Design the piece that turns with a shaker's upright motor and drives its table round a circle 2 mm across, at up to 1,500 rpm for 10,000 hours. With heights from the chassis's top face, which it must clear, the 8 mm shaft ends at 16 mm and has a flat 3.5 mm from its axis on the side of the throw; the table's bearing, 15 mm in bore, sits at 21 to 28 mm, and a wave spring of 15.3 × 18.3 mm diameter under it, 3 mm high, presses down with 96 N; an 8 mm thick half-disc counterweight with a 10.3 mm inner radius lies at 9 mm, opposite the throw, its 4.5 mm holes 10 mm behind the axis and 11 mm to each side. The table pulls outward with 32 N, the bearing must slide on by hand, and the throw must be right within 0.04 mm without adjustment on 2,000 units a year.

Nobody may adjust the throw, so the machining has to fix it. Hub and bore are turned from free-cutting steel bar, then the journal is turned in jaws bored 1 mm off centre.

The journal measures 14.99 mm, which lets the bearing slide on by hand, and ends flush with it. Below, a 20 mm neck leaves a shoulder at least 10 − 1 − 7.5 = 1.5 mm wide for the spring.

The hub is 38 mm across and 8 mm thick, and runs 1 mm above the chassis. It seats the counterweight on two M4 threads and gives an M5 set screw 15 mm of thread, toward the shaft's flat.

The 8 mm bore goes right through and leaves 2.5 mm of wall at the journal's thinnest side. That is ample: 32 N acts 6.5 mm above the journal's root, so 208 N mm on a section modulus of about 280 mm³ gives 0.7 MPa.

The model, in FreeCAD:

```python
"""Eccentric. z = 0 is the hub's underside, 1 mm above the chassis's top face."""

import FreeCAD as App
import Part
from FreeCAD import Vector

THROW = 1
DRIVE_BEARING = (15, 19.2, 28)
BEARING_W = 7
DRIVE_JOURNAL = DRIVE_BEARING[0] - 0.01
WAVE_H = 3
DECK_Z = 78
SHAFT_D = 8
HUB_D, HUB_H, HUB_Z, NECK_D = 38, 8, DECK_Z + 1, 20
WEIGHT_HOLES = [(-11, 10), (11, 10)]
CRANK_H = 21
TABLE_Z = DECK_Z + CRANK_H

top = TABLE_Z + BEARING_W - HUB_Z
hub = Part.makeCylinder(HUB_D / 2, HUB_H)
neck = Part.makeCylinder(NECK_D / 2, top - BEARING_W - WAVE_H)
journal = Part.makeCylinder(DRIVE_JOURNAL / 2, top, Vector(0, -THROW, 0))
rim = [e for e in journal.Edges if e.BoundBox.ZMin > top - 0.01]
journal = journal.makeChamfer(0.4, rim)
eccentric = hub.multiFuse([neck, journal]).removeSplitter()

holes = [Part.makeCylinder(SHAFT_D / 2, top)]
for x, y in WEIGHT_HOLES:
    holes.append(Part.makeCylinder(4 / 2, HUB_H, Vector(x, y, 0)))
holes.append(Part.makeCylinder(5 / 2, HUB_D, Vector(0, 0, HUB_H / 2), Vector(0, -1, 0)))
eccentric = eccentric.cut(holes)

result = eccentric
Part.show(result)
```
